This is the core of a robot servo's casing; it carries motor, gears and circuit board. The output axis is z, the servo's front face z = 0. Positions are x/y in mm.

- Covers, x −23 to 61, y ±23, close it at z = −16 and −41. Each has M3 screws at −19/±12.5, 12.5/±19, 50.5/±19. Their 3 mm pins: front −12.5/19, 44/−19; rear −12.5/−19, 57/12.5.
- Motor, 28 × 30: axis 41.67/3.01, face z = −22, pilot 7 × 2, two M3 threads 19 apart in y.
- Gear bushes, 4.5 × 3: 49.38/−6.18, 48.11/5.95, 33.61/6.46; shims run on z = −18.
- Bush, 7 × 5: 21.73/−5.42; shim on z = −30; 1.3 kN.
- Other gears below z = −16: wheels, 19 across at 49.38/−6.18, down to −17, and 26.2 at 21.73/−5.42, down to −17.5; pinions, 6.6 on the motor and 10.2 at 33.61/6.46, down to −17.5, and 11.7 at 21.73/−5.42, down to −29.5.
- Output wheel, 36.3 across, z −29 to −18. Its bearing, 28 × 7, starts at z = −30 and floats; 1.1 kN.
- Board on z = −41, M2 screws −4.5/±17.6, 26.3/±17.6.
- Lead outlet at x = −23, 13.4 wide, z −41 to −33; its flange, 16.6 wide and 1.5 thick, with corners rounded to a radius of 2.5, sits behind the 2 mm end wall and takes a pull on the lead.
- Yearly: 1,000.

Every shaft of the servo takes its position from this piece, so all gear-side seats and the outline are milled in one set-up, from 7075-T6. The motor chamber and the board's bay follow from behind.

A deck at z = −18 separates gears from motor. It is 4 mm thick, which holds the 3.3 mm bush seats and leaves 1.5 mm under the motor screws' heads. Beside it a well goes down to z = −30 for the output wheel, with 0.4 mm round the tips.

The well's floor is 8 mm thick. The bearing seat takes 7.2 of that, 0.2 more than the bearing, so the ring can float. It is bored 28.01 mm for a sliding fit. A lip with a 25.5 mm bore remains behind it.

Bush seats are 0.3 mm deeper than the bushes, so the shims run on milled faces and not on bush ends. The motor's chamber is 28.4 mm wide. Cover threads are 8 mm deep in front and 11 behind.

The model, in FreeCAD:

```python
"""Middle case."""

import math
import FreeCAD as App
import Part
from FreeCAD import Vector


def polar(radius, angle, origin=(0, 0)):
    return (origin[0] + radius * math.cos(math.radians(angle)), origin[1] + radius * math.sin(math.radians(angle)))


PITCH = {2: 0.4, 3: 0.5}
CLEARANCE = {2: 2.2, 3: 3.4}
RUN_OUT = 1  # drilled on below a thread or a reamed hole
DRILL_ANGLE = 118
LEAD_IN = 0.3  # chamfer at the mouth of a seat and at the end of a shaft
HOLE_CHAMFER = 0.2
COUNTERBORE_D = 6
PRESS = 0.02
SLIDING = 0.01
REAMING_STOCK = 0.2
GRID = 38  # pitch of the M3 mounting holes, two rows of three, which are in the covers only
MARGIN = 4
CASE_L, CASE_W = 2 * GRID + 2 * MARGIN, GRID + 2 * MARGIN
CASE_R = 2.5
NEAR_X, FAR_X = -CASE_W / 2, CASE_L - CASE_W / 2
FRONT_SEAM_Z = -16
REAR_SEAM_Z = -41
SEAM_CHAMFER = 0.2
ROW_Y = GRID / 2
SCREW_OFFSET = 6.5  # of a case screw from its mounting hole
CASE_SCREWS = [(x, side * y) for x, y in ((-ROW_Y, ROW_Y - SCREW_OFFSET), (ROW_Y - SCREW_OFFSET, ROW_Y), (ROW_Y + GRID - SCREW_OFFSET, ROW_Y)) for side in (1, -1)]
FRONT_THREAD, REAR_THREAD = 8, 11  # in the middle case
FRONT_DOWELS = [(-ROW_Y + SCREW_OFFSET, ROW_Y), (ROW_Y + GRID - 2 * SCREW_OFFSET, -ROW_Y)]
REAR_DOWELS = [(-ROW_Y + SCREW_OFFSET, -ROW_Y), (ROW_Y + GRID, ROW_Y - SCREW_OFFSET)]  # the far one stands in the end wall, clear of the motor's chamber
DOWEL_D = 3
DOWEL_DEPTH = 4.5
# module, pinion, wheel, bearing: the direction from the wheel's axis to the pinion's
MESHES = [(0.4, 14, 46, 130), (0.4, 13, 48, -84), (0.5, 12, 46, -2), (0.7, 12, 36, 45), (0.8, 12, 44, -14)]
SHIFT = 0.3  # profile shift: plus on pinions, minus on wheels
AXES = [(0, 0)]  # motor, four compound gears, output
for module, pinion, wheel, bearing in reversed(MESHES):
    AXES = [polar(module * (pinion + wheel) / 2, bearing, AXES[0])] + AXES
MOTOR_XY, MAIN_AXIS = AXES[0], AXES[4]
DECK_Z, WELL_Z = -18, -30  # floors of the middle case
GEAR_GAP = 0.4  # round the tips of the teeth
DECK_X, DECK_L, DECK_W, ROOM_R = 10, 38, 31.2, 4  # the room between the wheels' pockets
END_PLAY = 0.2  # of a gear and its shims, and behind the output shaft's floating bearing
GEARS = {1: (3, DECK_Z), 2: (3, DECK_Z), 3: (3, DECK_Z), 4: (5, WELL_Z)}  # journal, floor
BUSH_D, BUSH_L = {3: 4.5, 5: 7}, {3: 3, 5: 5}  # ISO 3547; they bear 1.2 and 3.5 kN, and take 0.5 and 1.3 at stall
BUSH_SINK = 0.3  # a seat is so much deeper than its bush, whose length may be 0.25 over
MOTOR_Z = -22
MOTOR_CHAMBER_D = 28.4
MOTOR_PILOT_D = 7
MOTOR_SCREW_PITCH = 19
MOTOR_SCREW_Z = -20.5
MOTOR_SCREWS = [(MOTOR_XY[0], MOTOR_XY[1] + side * MOTOR_SCREW_PITCH / 2) for side in (1, -1)]
OUTPUT_BEARING = (15, 28, 7, 19.2)  # 6902: bore, outside, width, inner ring's outside; it bears 2.25 kN at rest, and takes 1.1 at stall
SEAT_D, BEARING_W = OUTPUT_BEARING[1:3]
REAR_SEAT_D = SEAT_D + SLIDING
LIP_D = 25.5
BAY_X, BAY_L, BAY_W, BAY_R = -15, 50, 29.6, 3.5
BAY_CEILING_Z = -38
END_WALL, ENTRY_L, ENTRY_W, ENTRY_R = 2, 5.8, 17, 2.5  # the room behind the cable outlet
BOARD_SCREWS = [(x, side * 17.6) for x in (-4.5, 26.3) for side in (1, -1)]
BOARD_THREAD = 5.2
NOTCH_W = 13.4
NOTCH_Z = -33


def turned(points):
    """A round piece, from the (radius, z) corners of its half section."""
    corners = [Vector(r, 0, z) for r, z in points]
    section = Part.Face(Part.makePolygon(corners + corners[:1]))
    return section.revolve(Vector(0, 0, 0), Vector(0, 0, 1), 360)


def drill_point(d):
    return d / 2 / math.tan(math.radians(DRILL_ANGLE / 2))


def tapped_hole(d, depth):
    """A blind thread from z = 0 downward, with its drilled run-out and point."""
    core, drilled = (d - PITCH[d]) / 2, depth + RUN_OUT
    return turned([(0, 0), (d / 2 + HOLE_CHAMFER, 0), (d / 2, -HOLE_CHAMFER), (d / 2, -depth), (core, -depth), (core, -drilled), (0, -drilled - drill_point(2 * core))])


def reamed_hole(d, depth):
    """Reamed from z = 0 downward, with its drilled run-out and point."""
    core, drilled = (round(d) - REAMING_STOCK) / 2, depth + RUN_OUT
    return turned([(0, 0), (d / 2 + LEAD_IN, 0), (d / 2, -LEAD_IN), (d / 2, -depth), (core, -depth), (core, -drilled), (0, -drilled - drill_point(2 * core))])


def seat(d, depth):
    """A flat-bottomed bore from z = 0 downward, with a lead-in."""
    return turned([(0, 0), (d / 2 + LEAD_IN, 0), (d / 2, -LEAD_IN), (d / 2, -depth), (0, -depth)])


def from_front(hole, z, points):
    return [hole.translated(Vector(x, y, z)) for x, y in points]


def from_behind(hole, z, points):
    flipped = hole.rotated(Vector(0, 0, 0), Vector(1, 0, 0), 180)
    return [flipped.translated(Vector(x, y, z)) for x, y in points]


def is_level(edge):
    return abs(edge.Vertexes[0].Z - edge.Vertexes[-1].Z) < 1e-6


def span(x0, x1, width, radius, z0, z1):
    """A block from x0 to x1 and z0 to z1, with rounded upright edges."""
    block = Part.makeBox(x1 - x0, width, z1 - z0, Vector(x0, -width / 2, z0))
    return block.makeFillet(radius, [e for e in block.Edges if not is_level(e)])


def cylinder(centre, d, z0, z1):
    return Part.makeCylinder(d / 2, z1 - z0, Vector(centre[0], centre[1], z0))


def tip_d(module, teeth, shift):
    return module * (teeth + 2 + 2 * shift)


def wheel_room(stage, floor):
    module, pinion, wheel, bearing = MESHES[stage - 1]
    return cylinder(AXES[stage], tip_d(module, wheel, -SHIFT) + 2 * GEAR_GAP, floor, FRONT_SEAM_Z)


def pinion_tip_d(stage):
    return tip_d(MESHES[stage - 1][0], MESHES[stage - 1][1], SHIFT)


def gear_room():
    """Round all five wheels."""
    return [wheel_room(stage, DECK_Z) for stage in range(1, 6)] + [span(DECK_X, DECK_X + DECK_L, DECK_W, ROOM_R, DECK_Z, FRONT_SEAM_Z)]


def gear_well():
    return [wheel_room(5, WELL_Z), cylinder(MAIN_AXIS, pinion_tip_d(5) + 2 * GEAR_GAP, WELL_Z, FRONT_SEAM_Z)]


def entry_room():
    return [span(NEAR_X + END_WALL, NEAR_X + END_WALL + ENTRY_L, ENTRY_W, ENTRY_R, REAR_SEAM_Z, NOTCH_Z)]


def bay():
    """The electronics bay, open to the motor and to the lead's entry."""
    return [
        cylinder(MOTOR_XY, MOTOR_CHAMBER_D, REAR_SEAM_Z, BAY_CEILING_Z),
        span(BAY_X, BAY_X + BAY_L, BAY_W, BAY_R, REAR_SEAM_Z, BAY_CEILING_Z),
        span(NEAR_X + END_WALL, 0, ENTRY_W, ENTRY_R, REAR_SEAM_Z, BAY_CEILING_Z),
    ]


def motor_chamber():
    return [cylinder(MOTOR_XY, MOTOR_CHAMBER_D, REAR_SEAM_Z, MOTOR_Z)]


case = span(NEAR_X, FAR_X, CASE_W, CASE_R, REAR_SEAM_Z, FRONT_SEAM_Z)
case = case.makeChamfer(SEAM_CHAMFER, [e for e in case.Edges if is_level(e)])
for room in (gear_room(), gear_well(), bay(), entry_room(), motor_chamber()):
    tool = room[0].multiFuse(room[1:]) if len(room) > 1 else room[0]
    case = case.cut(tool)

# notch for the cable outlet
notch_l = 2 * END_WALL + ENTRY_R
case = case.cut(Part.makeBox(notch_l, NOTCH_W, NOTCH_Z - REAR_SEAM_Z, Vector(NEAR_X + END_WALL - notch_l / 2, -NOTCH_W / 2, REAR_SEAM_Z)))
case = case.removeSplitter()

# seat of the 6902 bearing
case = case.cut(from_front(seat(REAR_SEAT_D, BEARING_W + END_PLAY), WELL_Z, [(0, 0)]))
case = case.cut(cylinder((0, 0), LIP_D, REAR_SEAM_Z, WELL_Z))

holes = []
for gear, (journal, floor) in GEARS.items():  # seats of the bushes
    holes += from_front(seat(BUSH_D[journal], BUSH_L[journal] + BUSH_SINK), floor, [AXES[gear]])
holes += from_behind(seat(MOTOR_PILOT_D, DECK_Z - MOTOR_Z), MOTOR_Z, [MOTOR_XY])
for screw in MOTOR_SCREWS:
    counterbore = cylinder(screw, COUNTERBORE_D, MOTOR_SCREW_Z, DECK_Z)
    holes.append(counterbore.fuse(cylinder(screw, CLEARANCE[3], MOTOR_Z, DECK_Z)))
for side, z, thread, dowels in ((from_front, FRONT_SEAM_Z, FRONT_THREAD, FRONT_DOWELS), (from_behind, REAR_SEAM_Z, REAR_THREAD, REAR_DOWELS)):
    holes += side(tapped_hole(3, thread), z, CASE_SCREWS)
    holes += side(reamed_hole(DOWEL_D - PRESS, DOWEL_DEPTH), z, dowels)
holes += from_behind(tapped_hole(2, BOARD_THREAD), REAR_SEAM_Z, BOARD_SCREWS)
case = case.cut(holes)

result = case
Part.show(result)
```
